A floor robot needs a deck over its base that carries a 10 kg water tank and a 9 kg battery, yet leaves a distance scanner its view. Datum: the steel base plate's top, at the robot's middle; y runs rearward, in mm. The plate has M5 threads at (±182, ±184), (±155, -183), (±229.5, ±56), (±70, 195), (±138, 164) and (±170, 60). Steel sleeves 7 across stand on the plate round the screws of the first three groups. A skirt, 489 wide and 492 long inside, supports the rim at height 20. The scanner, 44 across at (0, -192), needs heights 23 to 55 free ahead and sideways. The tank's floor slides in from behind at height 55, on runners 6 wide and 1.5 deep at x ±118; its catch is screwed on at (±12, 160), height 48.5. The battery's tray is screwed down at (±172, -80) and (±172, -36). Through it pass a well (210 x 149 from y -14 at height 276, tapering to 205.4 x 144.4 from y -11.7 at height 55), 16 mm square posts at (±70, -135), (±114, -7) and (±90, 144), a harness at (0, -137) and a 6 mm water tube at (193, -52). The tips of the tray's two M4 thumb screws reach 1 mm below height 55 at (±159, -67). Splashes; 2,000 yearly.

Two levels are asked for: a low rim for the scanner and a high floor for tank and battery. A single moulding gives both, with a raised plinth on a 3 mm rim. Thermoforming could make the step, but not the legs and screw bosses. ABS is stiff enough and keeps its shape over half a metre.

The plinth's front is a V that falls back from x ±55 to ±205, so the scanner sees about 230°. It stands in a 9 mm deep pocket.

The tank's weight shouldn't hang on a 3 mm skin, so under it six hollow legs, 21 mm across at the top, run 52 mm down to the plate. Their bores still measure 12 mm at the foot, which lets an M5 head and its key pass.

The runner grooves have 0.2 mm of play and flare to about 13 mm at the back, so the tank finds them blind. The vents in the plinth's back need the tool's one slide.

The model, in CadQuery:

```python
"""Base deck. The steel base plate's top, from which the brief measures height, is z = 149 here."""

import math
import cadquery as cq

WALL = 3
THIN_WALL = 2.5
DRAFT, DEEP_DRAFT = 1, 0.6  # degrees
GAP = 0.5  # between neighbouring covers
BOSS, PILOT = 7.5, 2.8  # for 3.5 tapping screws
CLEAR = {3: 3.4, 3.5: 4.2, 4: 4.5, 5: 5.5, 6: 6.6}  # clearance holes
SIDES = (1, -1)
BASE_CENTRE = 70
BASE_NARROW = 3
DECK_Z = 172
BODY_Z = 204
LEDGE_Z = DECK_Z - WALL
DECK_HALF = 245.3
GRIP_X = 229.5
GRIP_SCREW_Y = 56
DECK_SCREWS, NOSE_SCREWS = [(s * 182, t * 184) for s in SIDES for t in SIDES], [(s * 155, -183) for s in SIDES]
SLEEVE = (5.4, 7)
GRIP_SCREWS = [(s * GRIP_X, t * GRIP_SCREW_Y) for s in SIDES for t in SIDES]
PLINTH_HALF, PLINTH_NOSE, PLINTH_SHOULDER = 222, (55, -160), (205, -85)
TOWERS = [(s * x, y) for s in SIDES for x, y in ((70, 195), (138, 164), (170, 60))]
PLINTH_VENTS, PLINTH_VENT_D = [(s * x, 184) for s in SIDES for x in range(100, 157, 14)], 6
RUNNER_X, RUNNER_Y, RUNNER_W, RUNNER_H = 118, (14, 200), 6, 1.5  # guide the clean tank
FLOOR_SCREWS = [(s * 172, y) for s in SIDES for y in (-80, -36)]
LIDAR_Y, LIDAR_D, LIDAR_POCKET = -192, 44, (116, 50, 9)
CATCH_W = 44
CATCH_Z = 197.5
CATCH_ROOT = 160
CATCH_SCREW_X = 12
HARNESS_SLOT = (0, -137, 96, 28)  # x, y, width, length
WAIST_Z = 425
WELL_X, WELL_Y, WELL_R = 105, (-14, 135), 20
OUTLET = (193, 221)
CHASSIS_Z = 149
POST, FRONT_POSTS, REAR_POSTS = 16, [(s * 70, -135) for s in SIDES], [(s * 114, -7) for s in SIDES]
HANDLE_POSTS = [(s * 90, 144) for s in SIDES]  # behind the well
POSTS = FRONT_POSTS + REAR_POSTS + HANDLE_POSTS
PLAY = 0.2
TUBE_PASS = (OUTLET[0], -52)
BATTERY = (290, 96, 160)
BATTERY_Y = -67
KEEPER_HOLE = 14


def lean(height, angle=DRAFT):
    return height * math.tan(math.radians(angle))


def span(middle, size):
    return middle - size / 2, middle + size / 2


def pegs(points, z, d, draft=0):
    """Round bosses from the first z to the second, d across at their roots."""
    length, way = abs(z[1] - z[0]), cq.Vector(0, 0, z[1] - z[0])
    if draft:
        peg = cq.Solid.makeCone(d / 2, d / 2 - lean(length, draft), length, cq.Vector(0, 0, 0), way)
    else:
        peg = cq.Solid.makeCylinder(d / 2, length, cq.Vector(0, 0, 0), way)
    return cq.Workplane("XY", origin=(0, 0, z[0])).pushPoints(points).eachpoint(lambda loc: peg.moved(loc), True)


def upright(x, y, z, r=0, draft=0):
    """A pad between two x and two y, from the first z to the second, of that size at its root."""
    section = cq.Sketch().rect(abs(x[1] - x[0]), abs(y[1] - y[0]))
    if r:
        section = section.vertices().fillet(r)
    plane = cq.Plane((sum(x) / 2, sum(y) / 2, z[0]), (1, 0, 0), (0, 0, z[1] - z[0]))
    return cq.Workplane(plane).placeSketch(section).extrude(abs(z[1] - z[0]), taper=draft)


def base_skin(half, z, draft=0):
    """The rounded square of the robot's plan, of that half width at the first z."""
    return upright(span(0, 2 * half - BASE_NARROW), span(0, 2 * half), z, half - BASE_CENTRE, draft)


KEEPER_SCREWS = [(s * (BATTERY[0] / 2 + KEEPER_HOLE), BATTERY_Y) for s in SIDES]


def plinth(inset=0):
    """The raised middle of the base deck, whose V leaves the lidar its view."""
    (nx, ny), (sx, sy), notch = PLINTH_NOSE, PLINTH_SHOULDER, CATCH_W / 2 + 3 + inset
    top = BODY_Z - inset
    half = [(nx - inset / 4, ny + inset), (sx - inset, sy + inset * 0.6), (sx - inset, 260)]
    raised = (
        cq.Workplane("XY", origin=(0, 0, LEDGE_Z))
        .polyline(half + [(-x, y) for x, y in half[::-1]])
        .close()
        .extrude(top - LEDGE_Z, taper=2)
    )
    flare = lean(top - LEDGE_Z, 2)
    recess = upright(
        span(0, 2 * (notch + flare)), (CATCH_ROOT - 12 - inset - flare, 300), (top, LEDGE_Z), draft=2
    )
    around = base_skin(PLINTH_HALF - inset + lean(1, 2), (LEDGE_Z - 1, BODY_Z + 1), 2)
    return raised.cut(recess).intersect(around)


def well_shape(z0, z1, grow, front=WELL_Y[0]):
    """The outside of the tank well, grown all round; it narrows downward."""
    grow -= lean(WAIST_Z - z1, DEEP_DRAFT)
    return upright(
        span(0, 2 * (WELL_X + grow)), (front - grow, WELL_Y[1] + grow), (z1, z0), WELL_R + grow, DEEP_DRAFT
    )


room = plinth(WALL)
for side in SIDES:
    room = room.cut(
        upright(
            span(side * RUNNER_X, RUNNER_W + 2 * WALL),
            (RUNNER_Y[0] - 5, PLINTH_HALF),
            (BODY_Z - WALL - RUNNER_H, BODY_Z),
        )
    )

deck = base_skin(DECK_HALF, (LEDGE_Z, DECK_Z)).union(plinth()).cut(room)
for side in SIDES:  # grooves for the clean tank's runners, flared at the back
    half = [(RUNNER_W / 2 + PLAY, RUNNER_Y[0] - 2), (RUNNER_W / 2 + PLAY, RUNNER_Y[1]), (2 * RUNNER_W, PLINTH_HALF + 10)]
    groove = (
        cq.Workplane("XY", origin=(0, 0, BODY_Z - RUNNER_H - PLAY))
        .polyline([(side * RUNNER_X + s * u, y) for s in SIDES for u, y in half[::s]])
        .close()
        .extrude(RUNNER_H + PLAY)
    )
    deck = deck.cut(groove)

width, length, depth = LIDAR_POCKET
deck = (
    deck.union(upright(span(0, width + 5), span(LIDAR_Y, length + 5), (LEDGE_Z, DECK_Z - depth - THIN_WALL), 8.5, 3))
    .cut(upright(span(0, width), span(LIDAR_Y, length), (DECK_Z, DECK_Z - depth), 6, 3))
    .cut(pegs([(0, LIDAR_Y)], (DECK_Z, DECK_Z - 20), LIDAR_D + 2))
)
deck = (
    deck.union(pegs(TOWERS, (BODY_Z - WALL, CHASSIS_Z), 21, 2))
    .cut(pegs(TOWERS, (BODY_Z, CHASSIS_Z + WALL), 16, 2))
    .cut(pegs(TOWERS, (CHASSIS_Z, CHASSIS_Z + WALL), CLEAR[5]))
)
deck = deck.union(pegs(NOSE_SCREWS, (LEDGE_Z, CHASSIS_Z), SLEEVE[1] + 4.8, DRAFT)).cut(
    pegs(DECK_SCREWS + NOSE_SCREWS + GRIP_SCREWS, (DECK_Z, CHASSIS_Z), SLEEVE[1] + 0.6, DEEP_DRAFT)
)
vents = cq.Workplane("XZ", origin=(0, PLINTH_HALF, 0)).pushPoints(PLINTH_VENTS).circle(PLINTH_VENT_D / 2).extrude(45)
deck = deck.cut(vents)
deck = deck.union(pegs(FLOOR_SCREWS, (BODY_Z - WALL, BODY_Z - WALL - 9), BOSS, DRAFT)).cut(
    pegs(FLOOR_SCREWS, (BODY_Z, BODY_Z - 10), PILOT)
)
catch = [(s * CATCH_SCREW_X, CATCH_ROOT) for s in SIDES]
deck = (
    deck.union(pegs(catch, (DECK_Z, CATCH_Z), BOSS + 2.5, 2))
    .cut(pegs(catch, (CATCH_Z, CATCH_Z - 11), PILOT))
    .cut(pegs(catch, (LEDGE_Z, CATCH_Z - 13), 5, 2))
)
through = (BODY_Z - WALL, BODY_Z)
deck = deck.cut(well_shape(*through, GAP))
for x, y in POSTS:
    deck = deck.cut(upright(span(x, POST + 1), span(y, POST + 1), through))
x, y, width, length = HARNESS_SLOT
deck = (
    deck.cut(upright(span(x, width), span(y, length), through, 8))
    .cut(pegs([TUBE_PASS], through, 14))  # water tube
    .cut(pegs(KEEPER_SCREWS, through, 6))  # tips of the thumb screws
)

result = deck
```
